The operator of an indexing head pushes on this part with thumb or finger to lock and free the spindle.

What it meets:
- A 4.5 mm rod ending in an M4 thread, 6.5 mm long. The rod's shoulder is the datum.
- The rod slopes up and away from the machine, so the part's far end faces the hand.

What it must do:
- Take 50 N sideways, in both directions, many times a day.
- Be comfortable to push, with no sharp edge towards the hand.
- Stand neat cutting oil and chips without rusting.

The middle of the grip should be about 5 mm beyond the shoulder. Yearly need: 100.

At 100 a year a mould makes no sense, so this is turned from bar in one chucking and tapped. Brass C360 cuts cleanly, does not rust in oil, and holds an M4 thread well.

It is 12.3 mm across, against 4.5 mm for the rod, so the 50 N push is spread over the finger. At 10 mm long its middle is 5 mm beyond the shoulder. The last 4 mm taper to 6 mm, which takes the corner away from the hand; the edge at the rod end is broken by 0.3 mm.

The thread is 7 mm deep for a 6.5 mm stud, so the knob tightens on the rod's shoulder and not on the end of the thread. The drilling goes to 8.2 mm at its full 3.3 mm diameter. The drill's 118° point, which the program leaves out, goes 1 mm deeper and leaves 0.8 mm of solid end at the middle. That is enough, as the stud never bears on it.

CAD program (CadQuery, mm):

```python
"""Lever knob."""

import cadquery as cq

EDGE = 0.3  # edge break
PITCH = {3: 0.5, 4: 0.7, 5: 0.8, 6: 1, 13: 0.75}
KNOB_TAP = (4, 7, 8.2)
KNOB_D, KNOB_L, KNOB_CONE, KNOB_TIP_D = 12.3, 10, 4, 6

KNOB_OUTLINE = [
    (0, 0),
    (KNOB_D / 2 - EDGE, 0),
    (KNOB_D / 2, EDGE),
    (KNOB_D / 2, KNOB_L - KNOB_CONE),
    (KNOB_TIP_D / 2, KNOB_L),
    (0, KNOB_L),
]

# A blind thread and its tap drill, up from z = 0
d, depth, drilled = KNOB_TAP

knob = (
    cq.Workplane("XZ")
    .polyline(KNOB_OUTLINE)
    .close()
    .revolve(360, (0, 0, 0), (0, 1, 0))
    .faces("<Z")
    .workplane(origin=(0, 0, 0))
    .cboreHole(d - PITCH[d], d, depth, drilled)
)

result = knob
```
